Two inductive M12 limit switches, with a range of 4 mm on steel, ride on a router's vertical slide, and each must see a target at its own end of the travel, on an aluminium block. With y measured back from the switch's sensing face, the block's front is at y = 6 and it has two M4 threads at y = 17, 11 mm apart across; a rubber buffer of 20 mm diameter stands behind them, centred at y = 40, and when it is squeezed a moving housing comes within 16 mm of the block. The switch passes sideways, runs up to 5 mm on after it trips before the buffer is touched, and works in spray; 240 targets are needed a year.

The switch sees aluminium at less than half its range on steel, so the block itself, 6 mm away, is no target. A small steel angle brings one forward to 2 mm, half the rated range, and still lets the switch pass without touching.

It is laser-cut from 2 mm DC01 and folded once. The upright leg is 22 mm wide, 5 mm more than the switch on each side. It is 14 mm high, so the switch still faces steel after running on 5 mm, and the moving housing clears it by 2 mm with the buffer squeezed.

The foot is 24 mm long and ends 4 mm before the buffer. Its two 4.5 mm holes are 11 mm apart, enough for button heads side by side, and keep the flag from turning. Zinc plating guards it against the spray.

The part in build123d (millimetres):

```python
"""Z flag. A limit switch's target: one stands on the block at the lower end of the travel, and one hangs under the block at the upper end.
Here z = 0 is the block's face, and y = 0 lies 30 behind the switch's sensing face."""

import itertools
import math
from typing import NamedTuple
from build123d import *

DOWN = (0, 0, -1)
HANGING = (Align.CENTER, Align.CENTER, Align.MAX)
CLEARANCE = {4: 4.5, 5: 5.5, 6: 6.6, 8: 9, 10: 11, 12: 13.5}
COUNTERBORE = {5: 10, 6: 11, 8: 15}
DRILL_POINT = 140


def both(offset, middle=0):
    return middle - offset, middle + offset


def grid(*axes):
    return list(itertools.product(*(a if isinstance(a, (list, tuple)) else [a] for a in axes)))


class Holes(NamedTuple):
    """Like holes: their mouths, the way in, and how they are finished (drill, tap, ream or bore)."""
    at: list
    along: tuple
    d: float
    depth: float
    finish: str = "drill"
    blind: bool = False
    sunk: float = 0  # depth of the counterbore
    sunk_d: float = 0
    pitch: float = 0

    @property
    def drill(self):
        return {"tap": round((self.d - self.pitch) * 10 + 0.01) / 10, "ream": self.d - 0.2}.get(self.finish, self.d)

    @property
    def drill_depth(self):
        return self.depth + (max(3 * self.pitch, 2) if self.blind else 0)


def clear(size, at, along, depth, sunk=0):
    return Holes(at, along, CLEARANCE[size], depth, sunk=sunk, sunk_d=COUNTERBORE[size] if sunk else 0)


class Guide(NamedTuple):
    """A profile rail and its block, to the HGH catalogue."""
    width: float
    rail_height: float
    height: float
    block_width: float
    block_length: float
    block_holes: tuple
    screw: int
    sunk: float
    thread_depth: float
    oil_port: float  # over the rail's base


HGH20 = Guide(20, 17.5, 30, 44, 77.5, (36, 32), 5, 8.5, 6, 24)
SWITCH_GAP = 2
Z_SEAT_Y = 444
Z_FLAG = (22, 24, 14)
Z_FLAG_T = 2
Z_FLAG_SCREWS = grid(both(5.5), -13)
SLIDE_BACK = Z_SEAT_Y - HGH20.height


def shape(points, plane=Plane.XY):
    """A closed outline through (x, y) or (x, y, corner radius)."""
    with BuildSketch() as outline:
        with BuildLine():
            Polyline([p[:2] for p in points], close=True)
        make_face()
        for x, y, radius in (p for p in points if len(p) == 3):
            fillet(outline.vertices().sort_by_distance((x, y, 0))[0], radius)
    return plane.location * outline.face()


def folded(line, t, bend, plane):
    """The section of a folded sheet: line is its outside and turns left at each fold."""
    points = [Vector(*p) for p in line]
    lefts = [Vector(0, 0, 1).cross(b - a).normalized() for a, b in zip(points, points[1:])]
    mitres = [lefts[0], *((a + b) / (1 + a.dot(b)) for a, b in zip(lefts, lefts[1:])), lefts[-1]]
    inside = [tuple(p + m * t)[:2] for p, m in zip(points, mitres)][::-1]
    rounded = lambda run, radius: [run[0], *((*p, radius) for p in run[1:-1]), run[-1]]
    return shape(rounded(line, bend + t) + rounded(inside, bend), plane)


def across(face, half):
    extrude(face, half, both=True)


def mouth(point, along):
    return Location(Plane(origin=point, z_dir=-Vector(along)))


def cut_holes(*patterns):
    for holes in patterns:
        with Locations(*(mouth(p, holes.along) for p in holes.at)):
            Cylinder(holes.d / 2, holes.depth, align=HANGING, mode=Mode.SUBTRACT)
            if holes.sunk:
                Cylinder(holes.sunk_d / 2, holes.sunk, align=HANGING, mode=Mode.SUBTRACT)
            if holes.blind:
                Cylinder(holes.drill / 2, holes.drill_depth, align=HANGING, mode=Mode.SUBTRACT)
                with Locations((0, 0, -holes.drill_depth)):
                    Cone(0, holes.drill / 2, holes.drill / 2 / math.tan(math.radians(DRILL_POINT / 2)), align=HANGING, mode=Mode.SUBTRACT)


Z_FLAG_HOLES = clear(4, [(*p, Z_FLAG_T) for p in Z_FLAG_SCREWS], DOWN, Z_FLAG_T)
Z_FLAG_FRONT = SLIDE_BACK + SWITCH_GAP

(width, length, height), front = Z_FLAG, Z_FLAG_FRONT - Z_SEAT_Y
with BuildPart() as flag:
    across(folded([(front, height), (front, 0), (front + length, 0)], Z_FLAG_T, Z_FLAG_T, Plane.YZ), width / 2)
    cut_holes(Z_FLAG_HOLES)

result = flag.part
```
